A small screen in the front of a rack power strip needs a clear cover that protects it from fingers. Datum: middle of the screen's opening, front face of the steel plate around it; y up, depths rearward, mm.
- Plate 1 thick, opening 43 wide by 41 high, corners rounded 0.5. The front should stay flush.
- Behind it the plate is flat and free over a width of 49. Key flanges begin 31.8 below the middle.
- The screen's glass, 47 x 48 and centred, lies 4 deep and must not be touched.
- A circuit board lies 15 deep and may be leaned on outside the glass.
- A finger pushes anywhere with up to 20 N.
- The part goes in from behind, before the board.
- Air up to 45 °C, class V-0, 20,000 a year.

Glue alone would be a poor answer to a finger's push, because the push peels the window off the back of the plate. I let the circuit board take it instead.

The window is one moulding in clear polycarbonate, class V-0. Its pane, 42.6 x 40.6 mm, fills the opening with 0.2 mm a side and sits flush. A flange of 47 x 56 mm, 1.2 mm thick, is glued behind the plate and hides the gate. Four legs, 6 x 2 mm, stand above and below the glass and end 0.2 mm short of the board.

With 20 N in the middle, a beam 53 mm long, 47 mm wide and 2.2 mm thick bends about 0.6 mm (FL³/48EI, E = 2400 MPa). With the legs' play that makes 0.8 mm, and the glass lies 1.8 mm behind the flange. Halfway up the left or right edge only about half the width carries the push, so the window bends about 1.2 mm there, or 1.4 mm with the play. That leaves 0.4 mm. The thinner rim will add a little, so the push is still to be tested, at those edges first.

The model, in FreeCAD:

```python
"""Display window."""

import math

import FreeCAD as App
import Part
from FreeCAD import Vector

T = 1
PLAY = 0.2  # between the legs and the circuit board
DRAFT = 0.5
PLATE_SIDE = 15
WINDOW = (43, 41)
WINDOW_FLANGE = (47, 56)
WINDOW_LEGS = (38, 53)


def rounded_plate(length, width, thickness, top, radius):
    """Centred plate below the height top, with rounded corners."""
    plate = Part.makeBox(
        length, width, thickness, Vector(-length / 2, -width / 2, top - thickness)
    )
    corners = [e for e in plate.Edges if abs(e.tangentAt(e.FirstParameter).z) > 0.9]
    return plate.makeFillet(radius, corners)


window = rounded_plate(WINDOW[0] - 0.4, WINDOW[1] - 0.4, T, 0, 0.5)
flange = rounded_plate(*WINDOW_FLANGE, 1.2, -T, 1)

# Legs, which stand on the circuit board when the pane is pushed
height = PLATE_SIDE - PLAY - T - 1.2
inset = height * math.tan(math.radians(DRAFT))
# The wedge narrows along +Y, which is then turned to -Z
leg = Part.makeWedge(
    -3, 0, -1, -1 + inset, -3 + inset,
    3, height, 1, 1 - inset, 3 - inset,
)
leg.rotate(Vector(0, 0, 0), Vector(1, 0, 0), -90)
legs = [
    leg.translated(Vector(x * WINDOW_LEGS[0] / 2, y * WINDOW_LEGS[1] / 2, -T - 1.2))
    for x in (-1, 1)
    for y in (-1, 1)
]

result = window.multiFuse([flange] + legs).removeSplitter()
Part.show(result)
```
